- The emergency stop on top of a robotic mower: found at a glance, struck anywhere with a hand.
- Datum: centre of the well's floor; z up, y along the well.
- Well: 40 x 93 mm at its floor, corner radius 13.5 mm, walls opening by 1 degree. The deck lies at z = 10.8.
- Two guide bores of 6.6 mm at y = ±30, from z = 0 down to -6.5, open below.
- Round each bore, a spring 8.2 mm outside and 7 mm inside: 3.2 N at 16.5 mm long, 5.4 N at 11.5 mm.
- Two switch plungers, 3.4 mm across, at y = ±16, with tops at z = 6. Each opens its circuit after 1.5 mm and must not be pushed beyond 5.5 mm.
- Two bosses for the switches' screws stand on the floor at x = -12, y = ±16: 6 mm across and 6.5 mm high.
- Either switch alone stops the machine.
- Highest point at most z = 25. Sun, rain, a blow from a fist.
- 30,000 a year.

A hand may land on one end, so the cap is long, 39 x 92 mm, and has a pin over each switch. Even if it tilts, the plunger at the struck end moves its 1.5 mm.

The cap is red ASA, for colour that lasts in the sun, moulded with a 2.5 mm roof and a 2 mm skirt. Its top stands at z = 19, about 8 mm above the deck, and is still 3 mm proud when pressed.

Two posts, 5.8 mm at their ends, slide in the 6.6 mm bores. A washer and a screw in each end hold the button against its springs. The two springs ask 6.4 N to start and 10.8 N at full press, which a light slap exceeds.

The skirt ends 5 mm above the floor. It lands there before the plungers reach 5.5 mm, so the floor stops the skirt and not the switches.

The skirt alone would not keep a heavy blow off the switches. At full press they have 0.5 mm left, and 1 kN spread over a plain roof would bow it by 0.4 mm if the skirt held its edges fast, by 1.7 mm if they turned freely; the 2 mm skirt lies between. So four ribs run from skirt to skirt at y = ±10 and ±22, 1.2 mm thick at the roof and reaching down level with the skirt's foot. They land on the floor on both sides of each pin, and clear the springs and the switches' screw bosses by over 2 mm. Over each pin the roof now spans only 12 mm, and even the whole 1 kN on that strip bows it by about 0.2 mm, with its edges free to turn.

The model, in FreeCAD:

```python
"""Stop button. Red cap on two guide posts; two pins push the plungers of the stop switches, which open after 1.5 mm.
The origin lies on the ground under the mower's drive axle; the centre of the well's floor is at (39.5, 0, 223)."""

import math
import FreeCAD as App
import Part
from FreeCAD import Vector

WALL = 2.5
BUTTON = (20, -46, 59, 46, 13)
BUTTON_TOP = 242
BUTTON_X, BUTTON_POST, BUTTON_TRAVEL = 39.5, 30, 5
WELL_FLOOR = 223
SLEEVE_END = 216.5
SWITCH_Y = 16
PLUNGER_D, PLUNGER_TOP = 3.4, 229
BUTTON_RIBS, RIB_THICK = (-22, -10, 10, 22), 1.2  # astride each pin; they carry the roof to the well's floor
PILOT_SMALL = 2.3


def lean(height, degrees):
    return height * math.tan(math.radians(degrees))


def outline(rectangle, inset=0.0, z=0.0):
    """A closed wire round a rectangle (x0, y0, x1, y1, corner radius), moved in by inset; the radius follows."""
    x0, y0, x1, y1, r = rectangle
    if not r:
        x0, y0, x1, y1 = x0 + inset, y0 + inset, x1 - inset, y1 - inset
        return Part.makePolygon([Vector(x, y, z) for x, y in ((x0, y0), (x1, y0), (x1, y1), (x0, y1), (x0, y0))])
    centres = [(x1 - r, y1 - r), (x0 + r, y1 - r), (x0 + r, y0 + r), (x1 - r, y0 + r)]
    arcs = [Part.makeCircle(r - inset, Vector(x, y, z), Vector(0, 0, 1), 90 * i, 90 * i + 90) for i, (x, y) in enumerate(centres)]
    edges = []
    for arc, after in zip(arcs, arcs[1:] + arcs[:1]):
        edges += [arc, Part.makeLine(arc.valueAt(arc.LastParameter), after.valueAt(after.FirstParameter))]
    return Part.Wire(edges)


def prism(rectangle, z0, z1, inset=0.0, draft=0.0):
    """An outline raised from z0 to z1; it narrows by the draft on its way."""
    return Part.makeLoft([outline(rectangle, inset, z0), outline(rectangle, inset + lean(abs(z1 - z0), draft), z1)], True, True)


def peg(x, y, d, z0, z1, draft):
    """A round post or hole, d across at z0; it narrows by the draft on its way to z1."""
    high = z1 - z0
    return Part.makeCone(d / 2, d / 2 - lean(high, draft), high, Vector(x, y, z0))


def pilot(x, y, d, z0, z1):
    """A cored hole for a screw that forms its own thread."""
    return peg(x, y, d + 0.08, z0, z1, 0.5)


skirt, roof = WELL_FLOOR + BUTTON_TRAVEL, BUTTON_TOP - WALL
button = prism(BUTTON, skirt, BUTTON_TOP, draft=1)
button = button.makeFillet(2.2, [e for e in button.Edges if e.CenterOfMass.z > BUTTON_TOP - 0.01])
button = button.cut(prism(BUTTON, skirt, roof, inset=2, draft=1))

left, right = BUTTON[0] + 1, BUTTON[2] - 1  # the ribs end within the skirt's wall
ribs = [prism((left, y - RIB_THICK / 2, right, y + RIB_THICK / 2, 0), roof, skirt, draft=0.5) for y in BUTTON_RIBS]
posts = [peg(BUTTON_X, y, 5.8, SLEEVE_END, roof, -0.5) for y in (-BUTTON_POST, BUTTON_POST)]
pins = [peg(BUTTON_X, y, PLUNGER_D + 0.4, PLUNGER_TOP, roof, -0.5) for y in (-SWITCH_Y, SWITCH_Y)]
button = button.multiFuse(ribs + posts + pins).removeSplitter()

for y in (-BUTTON_POST, BUTTON_POST):
    button = button.cut(pilot(BUTTON_X, y, PILOT_SMALL, SLEEVE_END, roof - 1))

result = button
Part.show(result)
```
